- Fixed axle of the idler that returns a toothed drive belt in a measuring machine.
- Datum: z = 0 at the front of a 12 mm aluminium plate.
- The plate has a slot 8.2 wide and 16.2 long, in line with the belt's pull. A screw pushes the axle along it to tension the belt; then the axle is locked by an M8 washer and M8 × 1 lock nut, 9.2 high, behind the plate.
- Idler: belt line at z = 36.5, on two 608 bearings (8 × 22 × 7) at z = 28.5 to 35.5 and 37.5 to 44.5, with a loose ring between. A thin M6 nut holds them.
- Pull: up to 260 N at the belt line.
- Yearly need: 600. Dry, under covers.

The axle stands out from a slotted plate on one side only, so its grip on the plate decides the shape. A 16 mm shoulder bears on both sides of the slot. The belt's moment is 260 × 36.5 = 9,500 N mm; with about 7 mm of lever at the shoulder, 1.4 kN of clamping keeps it seated. An M8 nut gives several times that, so the 8 mm tail isn't left to bend.

The 16 diameter runs on to z = 25.5 for stiffness. It then steps to 11, which touches only the first bearing's inner ring.

The 8 mm seat ends 2 short of the second bearing's face, so the nut clamps the rings and doesn't bottom on the axle. Bending at the seat's root is 260 × 8 / 50.3 = 41 MPa, easy for C45. The part is turned and threaded from both ends. But an axle that is round all over leaves a spanner nothing to hold: the lock nut drags on its thread, and the axle turns with it before the shoulder is clamped. So two flats are milled 13 across on the 16 diameter, from z = 8 to 16, where a spanner fits between the plate and the idler. Even a plain 13 round would see only 260 × 28.5 / 216 = 34 MPa there, less than the seat's root.

The part in CadQuery (millimetres):

```python
"""Idler axle."""

import cadquery as cq

NUT_END = 12
BELT_LINE = 36.5
IDLER_PLATE_T = 12
FLATS, FLATS_Z = 13, (8, 16)  # for the spanner that holds the axle while the lock nut is tightened


def turned(profile):
    """A profile of (diameter, z) points, revolved about z."""
    return cq.Workplane("XZ").polyline([(d / 2, z) for d, z in profile]).close().revolve(360, (0, 0, 0), (0, 1, 0))


def make_idler_axle():
    seat, end, tail = BELT_LINE - 8, BELT_LINE + 8, -IDLER_PLATE_T - NUT_END
    axle = turned([(0, tail), (6.6, tail), (8, tail + 0.7), (8, 0), (16, 0), (16, seat - 3), (11, seat - 3), (11, seat), (8, seat), (8, end - 2.5), (7, end - 2), (4.4, end - 2),
                   (4.4, end), (6, end), (6, end + 4.3), (4.6, end + 5), (0, end + 5)])
    flats = (
        cq.Workplane("XY", origin=(0, 0, sum(FLATS_Z) / 2))
        .pushPoints([(0, side * FLATS) for side in (-1, 1)])
        .box(16, FLATS, FLATS_Z[1] - FLATS_Z[0])
    )
    return axle.cut(flats)


result = make_idler_axle()
```
